Two of these flank a rover's lifting tube, 44 mm apart, between a platform and a top plate 160 mm above it. Measuring up from the platform and fore and aft from the tube's centre: a pinion shaft crosses at 85 mm up, 39.5 mm aft, in a 12 × 24 × 6 bearing on each side that takes up to 313 N. The left side carries the shaft's gearmotor on four M4 screws, 11 mm ahead of the shaft and 29 mm behind it, 14 mm above and below. The right side holds two M8 × 1 switches on the centre line, at 20 and 140 mm. M3 screws join the platform and top at 56 mm aft and 18 mm ahead, a front plate at 34.5 mm ahead (15, 80 and 145 mm up), and a rear cover 75 mm aft (20 and 140 mm up). Two a year.

Left and right need different holes, but none of them clash, so one drawing serves both sides. Each simply leaves some holes empty.

The bearing is 6 mm wide, so I cut the side from 6 mm 6061 plate, and the bearing fills its thickness. The laser makes the outline, and the seat is reamed to 23.99 mm for a light press. At 313 N the seat sees only 313 / (24 × 6) = 2.2 MPa.

Six millimetres is also enough for M3 threads in the edges. Platform, top and rear cover screw straight into them, with no corner brackets. The front plate is held by screws through three clearance holes. The switches get M8 × 1 threads in the plate, so their gap can be set by turning them.

A window of 32 × 84 mm between the switch holes saves 43 g a side. The plate is tumbled and anodised with the bearing seat plugged: a 10 µm coat would take about 10 µm off the bore and double the press.

CAD program (CadQuery, mm):

```python
"""Tower side. Drawn in y and height: y = 0 lies 78 mm aft of the tube's centre, and z = 0 on top of the platform. Both sides are the same piece, with a bearing of the pinion: the left one carries the lift's motor, the right one the limit switches."""

import cadquery as cq

CLEAR = {2.5: 2.9, 3: 3.4, 4: 4.5, 5: 5.5, 6: 6.6, 8: 9}  # clearance holes
PITCH = {2.5: 0.45, 3: 0.5, 4: 0.7, 5: 0.8, 6: 1, 8: 1.25}  # coarse threads
THREAD_DEPTH = {3: 8, 4: 9, 5: 12, 8: 16}  # blind tapped holes
SEAT_PRESS = 0.02  # bearing seats are bored N7
PLATE = 6
SHIM = 1  # nominal; lies behind the front plate, and its thickness is chosen to set the backlash between rack and pinion
BRIDGE_BEARING_D = 24
BRIDGE_SEAT = BRIDGE_BEARING_D - SEAT_PRESS / 2  # M7, for its thin ring
LIFT_Y = 78
LIFT_W = 35
PLATFORM_Z = 774
TOWER_Z = PLATFORM_Z + PLATE
TOWER_TOP = 940
TOWER_AFT = 3
GUIDE_HEIGHT = 13
TOWER_FRONT = LIFT_Y + LIFT_W / 2 + GUIDE_HEIGHT + SHIM
TOWER_SCREWS, TOWER_SIDE_SCREWS, TOWER_BACK_SCREWS = (22, 96), (795, 860, 925), (800, 920)
MODULE = 1
PINION_TEETH = 30
PINION_Z = 865
RACK_H = 8
PINION_Y = LIFT_Y - LIFT_W / 2 - (RACK_H - MODULE) - MODULE * PINION_TEETH / 2
WORM_HOLES = [(x, y) for x in (11, -29) for y in (-14, 14)]
SENSOR_ZS = (800, 920)


def tap(body, d, plane, points):
    """Blind tapped holes, drilled three pitches past the thread."""
    depth = THREAD_DEPTH[d]
    return (
        body.copyWorkplane(cq.Workplane(plane))
        .pushPoints(points)
        .cboreHole(d - PITCH[d], d, depth, depth + 3 * PITCH[d])
    )


front = TOWER_FRONT + PLATE
height = TOWER_TOP - TOWER_Z
window = cq.Sketch().rect(32, 84).vertices().fillet(7)

side = (
    cq.Workplane("YZ", origin=(PLATE / 2, 0, 0))
    .moveTo(TOWER_AFT, 0)
    .rect(front - TOWER_AFT, height, centered=False)
    .extrude(-PLATE)
    .pushPoints([(PINION_Y, PINION_Z - TOWER_Z)])
    .hole(BRIDGE_SEAT)
    .pushPoints([(PINION_Y + x, PINION_Z - TOWER_Z + y) for x, y in WORM_HOLES])
    .hole(CLEAR[4])
    .pushPoints([(LIFT_Y, z - TOWER_Z) for z in SENSOR_ZS])
    .hole(8)
    .pushPoints([(TOWER_FRONT + PLATE / 2, z - TOWER_Z) for z in TOWER_SIDE_SCREWS])
    .hole(CLEAR[3])
    .pushPoints([(82, 80)])
    .placeSketch(window)
    .cutBlind(-PLATE)
)

for z, way in ((0, -1), (height, 1)):
    side = tap(side, 3, cq.Plane((0, 0, z), (0, 1, 0), (0, 0, way)), [(y, 0) for y in TOWER_SCREWS])
side = tap(side, 3, cq.Plane((0, TOWER_AFT, 0), (0, 0, 1), (0, -1, 0)), [(z - TOWER_Z, 0) for z in TOWER_BACK_SCREWS])

result = side
```
